Design the backbone of a robot's rear bumper. A rubber contact edge, 20 high and 18 deep, is bonded along its whole outer face and must be held stiffly enough to switch.

Datum: the centreline and the tail face of the body, mm. Two flat steel plates, 4 thick, carry the bar. They fill the corners, level with its top, and reach from 125 to 276 either side of the centreline. Their rear edges lie 1 behind the tail face and their outer corners have a radius of 41. The bar should run round both corners and end about 60 ahead of the tail face. With its rubber the bumper may be 700 wide at most.

Backing into a wall can load the middle with 1.5 kN. It lives outdoors and gets scraped. We need 40 each year.

A flat bar on edge gives the rubber a plain face of its own height, so the section is 20 mm high. It is bent from one length, with no joint at the corners, and welded to the plates. A folded sheet channel would be lighter but would dent behind the rubber.

The plates leave 250 mm free in the middle. With 10 mm of thickness the bar's section modulus is 20 x 10² / 6 = 333 mm³. Even if the plates did nothing to hold its ends straight, 1.5 kN gives 94 N m and 281 MPa. S235 would bend for good; S355 does not.

Both corners have an inside radius of 41 mm, so the bar lies against the plates. At that radius the outer fibres stretch about 11 %, which S355 stands cold.

The bar is 572 mm wide over its outer faces, or 608 mm with the rubber.

The model, in CadQuery:

```python
"""Rear bar. The centreline is x = 0, the tail face of the body lies at y = -470 with the robot ahead of it toward +y, and the bar's top is z = 0."""

import cadquery as cq

BODY_HALF = 275
TAIL_Y = 470
TAIL_R = 70
BAR_H = 20
BAR_T = 10
BAR_GAP = 1
REAR_BAR_END = 412


def bumper_block(end_y, radius, side_y, out):
    """The block within one face of a bumper, out from the body's outline, with the robot's end at -y."""
    x, y = BODY_HALF + out, -abs(end_y) - out
    return (
        cq.Workplane("XY")
        .polyline([(-x, -abs(side_y)), (-x, y), (x, y), (x, -abs(side_y))])
        .close()
        .extrude(-BAR_H)
        .edges("|Z")
        .edges("<Y")
        .fillet(radius + out)
    )


REAR_BUMPER = (TAIL_Y, TAIL_R - 30, REAR_BAR_END)

bar = bumper_block(*REAR_BUMPER, BAR_GAP + BAR_T).cut(bumper_block(*REAR_BUMPER, BAR_GAP))

result = bar
```
